- The grip on the handwheel of a laboratory vacuum valve. The user cranks it with one hand, nearly eight turns per stroke.
- It spins on a steel shoulder screw that stands on the wheel's face, 41 mm from the wheel's axis.
- From the wheel's face, the screw's shoulder is 8 mm in diameter and 30 mm long. Its head is 10 mm across and 4.5 mm high.
- The hand pushes sideways with up to 100 N.
- Nothing may reach further than 60 mm from the wheel's axis.
- Room air, below 80 °C, handled with lab gloves.
- 400 a year are needed.

A grip that spins on its screw doesn't rub in the user's hand over eight turns. It is taper turned from 6061-T6 and polished, so gloves slide on it without snagging.

- **Taper.** It grows from 12 mm at the wheel to 15.5 mm at the free end over 42 mm, which keeps the fingers from slipping off. The free end is rounded to 2 mm.
- **Bore.** 8.1 mm runs on the 8 mm shoulder for 29.6 mm. The mean pressure is 100 N / (8 × 29.6 mm²) = 0.4 MPa, low enough for aluminium on steel without a bush.
- **End play.** The bored length is 0.4 mm shorter than the shoulder, so the tightened screw never clamps the handle.
- **Sunk head.** A 10.5 mm counterbore, 12.4 mm deep, takes the 10 mm head about 7.7 mm below the end, where the palm can't touch it. The wall beside the head is still about 2 mm.

CAD program (CadQuery, mm):

```python
"""Handle."""

import cadquery as cq

SIDE_PLAY = 0.2
HANDLE_L, HANDLE_FOOT, HANDLE_TIP, HANDLE_ROUND = 42, 12, 15.5, 2
SHOULDER_L = 30
HANDLE_BORE, HANDLE_CUP, HANDLE_HUB = 8.1, 10.5, SHOULDER_L - 2 * SIDE_PLAY

handle = (
    cq.Workplane("XZ")
    .polyline([(0, 0), (HANDLE_FOOT / 2, 0), (HANDLE_TIP / 2, HANDLE_L), (0, HANDLE_L)])
    .close()
    .revolve(360, (0, 0, 0), (0, 1, 0))
    .faces(">Z")
    .edges()
    .fillet(HANDLE_ROUND)
    .faces(">Z")
    .workplane()
    .cboreHole(HANDLE_BORE, HANDLE_CUP, HANDLE_L - HANDLE_HUB)
)

result = handle
```
